Disposable tips are rammed onto the lower end of a hand-held pipette. This part holds them, seals them and leads the air through. Heights count from the top of a seated tip.

- Tip: bore 5.2 mm at the mouth, narrowing 0.07 mm per mm; it seats 7 mm deep.
- Metering cylinder above: a 7.4 mm shoulder at 12 mm, and below it an M5 x 0.8 stud, 6.5 mm long, with a 2 mm air hole. Next to the shoulder the stud has a groove, 4 mm across and 1.6 mm wide, with a 4 x 1 mm O-ring.
- An ejector slides round it; at rest its bore is 5.75 mm up to 2.3 mm, then 6.6 mm, widening to 7.6 mm from 5 mm up.
- Loads at the lower end: 50 N along the axis, 20 N sideways.
- It comes off by hand and is washed with 70% isopropanol.
- 4,000 a year are needed.

The tip seals by stretching. At 7 mm depth its bore is 5.2 - 7 x 0.07 = 4.71 mm, so the cone is 4.75 mm across at its end and widens at the same 0.07 mm per mm. The collar then stretches by 0.04 mm along the whole seat.

The taper runs on for 10 mm, past the ejector's narrow bore, which it clears by 0.17 mm all round. Above it the part widens to a hub of 7 to 7.3 mm, which leaves 1 mm of wall round the M5 thread.

Below the stud, bending is worst where the taper ends: 20 N x 10 mm = 200 Nmm, over 15.6 mm³ 13 MPa, plus 50 N / 20 mm² = 2.5 MPa. PPS with 40% glass carries that, stays stiff and takes isopropanol.

The O-ring seals in a 5.6 mm bore. Over the 4 mm groove that leaves 0.8 mm for a 1 mm ring, a 20% squeeze that does not depend on how hard the part is screwed on.

It is moulded in an undivided cavity, because a parting line along the taper would leak. The threaded core unscrews.

CAD program (OpenSCAD, mm):

```openscad
// Tip cone. z = 0 is its lower end, 7 mm below the top of a seated tip; z points up.

$fn = 96;

cone_d = 4.75;
cone_taper = 0.07;
taper_l = 10;
cone_l = 19;
cone_hub = 7.3;
air_bore = 2;
cone_thread = 5;
stud_l = 6.5;
groove_w = 1.6;
cone_mouth = 5.6;

r = cone_d / 2;
thread = cone_thread / 2;
floor_z = cone_l - stud_l - 0.3;
mouth = cone_mouth / 2;
seal = cone_l - groove_w - 0.2;

rotate_extrude()
    polygon([
        [air_bore / 2 - 0.1, 0],
        [r - 0.2, 0],
        [r + 0.3 * cone_taper / 2, 0.3],
        [r + taper_l * cone_taper / 2, taper_l],
        [cone_hub / 2 - 0.15, floor_z - 0.3],
        [cone_hub / 2, cone_l],
        [mouth + 0.15, cone_l],
        [mouth, cone_l - 0.35],
        [mouth, seal],
        [thread, seal],
        [thread, floor_z],
        [air_bore / 2 + 0.05, floor_z]
    ]);
```
